- A double gear for the second and third shafts of a toy's walking drive. Both positions should take the same part, so 200,000 are needed a year.
- It spins on a fixed 2 mm steel pin, between two plastic bosses 8.6 mm apart.
- In each position a 10-tooth pinion drives it at 3:1, with centres 10.05 mm apart.
- In the first position it drives a 30-tooth wheel 2.5 mm wide at 10.05 mm. In the second it drives a 36-tooth wheel 3 mm wide at 11.55 mm.
- All teeth are module 0.5 at 20°. Pinions are shifted +0.35, wheels −0.35.
- Worst load: about 11 mN m in the second position, when a clutch further on slips.
- Speed: up to 2,900 rpm, greased.

The ratios settle the teeth: a wheel of 30 and a pinion of 10, moulded in one piece so that torque passes without a joint. Acetal runs well on steel, and on itself at these light loads when greased. At 11 mN m the pinion's teeth carry 11 / 2.5 = 4.4 N, which is light for them.

The pinion is 5 mm long and the wheel 2.5 mm wide. The pinion covers a 3 mm mating wheel with 2 mm to spare, so one mould serves both positions. A 0.7 mm hub, 3.8 mm across, brings the length to 8.2 mm, which leaves 0.4 mm of end play and keeps the wheel's face off the boss.

The web is thinned to 1.4 mm, the same as the rim under the tooth roots, so that the wheel shrinks evenly and stays round. The bore is 2.06 mm at its middle and opens slightly both ways for draft. The gate is on the hub.

CAD program (FreeCAD, mm):

```python
"""Fast gear."""

import math
import FreeCAD as App
import Part
from FreeCAD import Vector


def slope(angle):
    return math.tan(math.radians(angle))


def toward(start, length, angle):
    """The point at that length from start, angle degrees from the second axis toward the first."""
    return start + Vector(length * math.sin(math.radians(angle)), length * math.cos(math.radians(angle)), 0)


MODULE, PINION_TEETH, SHIFT, BACKLASH = 0.5, 10, 0.35, 0.04
WHEEL_TEETH = (36, 36, 30, 30)  # from the crank up to the motor
GEAR_BORE = 2.1
HUB_H = 0.7
FAST_GEAR = (5, 2.5)


def post(d, h0, h1, draft):
    """A round post or hole on the z axis, d across at height h0, widening by the draft toward h1."""
    h = abs(h1 - h0)
    return Part.makeCone(d / 2, d / 2 + slope(draft) * h, h, Vector(0, 0, h0), Vector(0, 0, h1 - h0))


def teeth(count):
    """The outline of an involute spur gear with a tooth on +x; pinions are shifted outward and wheels inward."""
    shift, angle = SHIFT if count == PINION_TEETH else -SHIFT, math.radians(20)
    pitch = MODULE * count / 2
    base, tip, root = pitch * math.cos(angle), pitch + MODULE * (shift + (0.9 if shift > 0 else 1)), pitch + MODULE * (shift - 1.25)
    involute = lambda a: math.tan(a) - a
    half = lambda r: math.degrees((MODULE * (math.pi / 2 + 2 * shift * math.tan(angle)) - BACKLASH) / (2 * pitch) + involute(angle) - involute(math.acos(min(base / r, 1))))
    edges = []
    for k in range(count):
        at = lambda r, way, turn=0: toward(Vector(), r, 90 - 360 * (k + turn) / count - way * half(r))
        radii = (root, (root + tip) / 2 + 0.1, tip)
        edges += [Part.Arc(*(at(r, -1) for r in radii)).toShape(),
                  Part.LineSegment(at(tip, -1), at(tip, 1)).toShape(),
                  Part.Arc(*(at(r, 1) for r in radii[::-1])).toShape(),
                  Part.LineSegment(at(root, 1), at(root, -1, 1)).toShape()]
    return Part.Face(Part.Wire(edges))


def compound_gear(count, pinion_l, wheel_w):
    """Along z from the free end of its pinion."""
    top = pinion_l + wheel_w
    pinion = teeth(PINION_TEETH).extrude(Vector(0, 0, pinion_l))
    wheel = teeth(count).translated(Vector(0, 0, pinion_l)).extrude(Vector(0, 0, wheel_w))
    hub = Part.makeCylinder(1.9, HUB_H, Vector(0, 0, top))
    gear = pinion.fuse(wheel).fuse(hub).removeSplitter()
    # The web is thinned between hub and rim
    floor = Vector(0, 0, pinion_l + 1.4)
    groove = Part.makeCylinder(MODULE * count / 2 - 2.2, wheel_w - 1.4, floor)
    gear = gear.cut(groove.cut(Part.makeCylinder(2.4, wheel_w - 1.4, floor)))
    # The bore is drafted from its middle both ways
    for end in (-1, 13):
        gear = gear.cut(post(GEAR_BORE - 0.04, top / 2, end, 0.52))
    return gear


result = compound_gear(WHEEL_TEETH[2], *FAST_GEAR)
Part.show(result)
```
